The filters of our robot vacuum sit in the lid of the dust bin, and the householder takes them out to clean them. They need a holder.

Three sheets are stacked in it from below: mesh 0.3 mm, foam 2 mm, pleated filter 6 mm. Air passes upward. The lid's edge is 50.85 mm above the floor, and ribs inside the lid press on the stack at 60.55.

The lid's inside, seen from above with y rearward from the robot's centre: front wall at y = 69.7; sides at x = ±95.6, widening to ±104.7 near y = 121; rear arc of radius 159.8. The rear middle is cut out for a latch, from y = 131.3 and about 33 to 39 mm to each side.

Foam tape, 2 mm thick and 9 wide, will seal the gap to the lid, best squeezed by a third. Below is the dust room, with 30 mm free. 300,000 a year; it may be rinsed.

A tray that follows the lid's inside uses all the area there is. Its outside stays 1.4 mm from the lid, which squeezes the 2 mm tape by 30 %. The tape seals the tray and holds it by friction, so no clips are needed.

The height adds up from the stack: 8.3 mm of filters on a 1.4 mm floor makes 9.7, just what lies between lid edge and ribs. The side wall is 1.5 mm.

The floor is open except for a ledge 3.6 mm wide round the edge and ribs 5 mm wide: three from front to rear and one across. They keep the thin mesh from sagging into the dust room.

Two tabs hang 8 mm below the floor to pull the tray out by. They stand where ribs cross, so that two ribs share each pull. That is midway between front and rear, where the floor gives most, but it holds: the tape grips with about 14 N, and 7 N on one rib alone, 5 x 1.4 mm, 54 mm long and held at both ends, bends it by about 2 mm at 29 MPa. ABS bears some 40 MPa.

It is moulded in ABS, which doesn't mind rinsing, and draws straight up and down.

CAD program (CadQuery, mm):

```python
"""Filter frame. A ribbed tray for the three filters, with two tabs to pull it out of the lid by."""

import cadquery as cq

BIN_WALL = 2.5
DRAFT = 1.0
RIB_DRAFT = 0.6
BIN_FRONT = 67.2
BIN_R = 162.3
BIN_RIM = 49.5
BIN_SIDE = [(98, BIN_FRONT), (100, 113), (107.6, 120)]
NOTCH = [(31, 133.8), (39, 165)]
SEAL_GAP = 1.35
LID_Z, TRAY_FLOOR, MESH_T, FOAM_T, PLEAT_T = BIN_RIM + SEAL_GAP, 1.4, 0.3, 2, 6
TAPE_GAP = 1.4
TRAY_OUT, TRAY_IN = BIN_WALL + TAPE_GAP, BIN_WALL + TAPE_GAP + 1.5  # within the bin's outline
TRAY_TOP = LID_Z + TRAY_FLOOR + MESH_T + FOAM_T + PLEAT_T
TRAY_RIBS_X = (-42, 0, 42)
TRAY_RIB_Y = 101


def both_ends(corners):
    """Corners on the left side, and their mirror images."""
    return [*corners, *[(-x, y) for x, y in reversed(corners)]]


def chamber(inset, z0, z1, draft=RIB_DRAFT):
    """The bin without the latch's pocket, from z0 to z1, narrowing on the way."""
    plane = cq.Workplane("XY", origin=(0, 0, z0))
    sides = (
        plane.polyline(both_ends([*BIN_SIDE, (BIN_SIDE[2][0], 185)]))
        .close()
        .offset2D(-inset, "intersection")
        .extrude(z1 - z0, taper=draft)
    )
    disc = plane.circle(BIN_R - inset).extrude(z1 - z0, taper=draft)
    notch = (
        plane.polyline(both_ends(NOTCH))
        .close()
        .offset2D(inset, "intersection")
        .extrude(z1 - z0, taper=-draft)
    )
    return sides.intersect(disc).cut(notch)


tray = chamber(TRAY_OUT, LID_Z, TRAY_TOP).cut(chamber(TRAY_IN, TRAY_TOP, LID_Z + TRAY_FLOOR))

floor = cq.Workplane("XY", origin=(0, 0, LID_Z))
ribs = (
    floor.pushPoints([(x, 0) for x in TRAY_RIBS_X])
    .rect(5, 400)
    .extrude(TRAY_FLOOR)
    .union(floor.center(0, TRAY_RIB_Y).rect(400, 5).extrude(TRAY_FLOOR))
)
windows = chamber(9, LID_Z, LID_Z + TRAY_FLOOR, 0).cut(ribs)

tabs = (
    floor.pushPoints([(TRAY_RIBS_X[0], TRAY_RIB_Y), (TRAY_RIBS_X[2], TRAY_RIB_Y)])
    .rect(1.4, 16)
    .extrude(-8, taper=DRAFT)
)

result = tray.cut(windows).union(tabs)
```
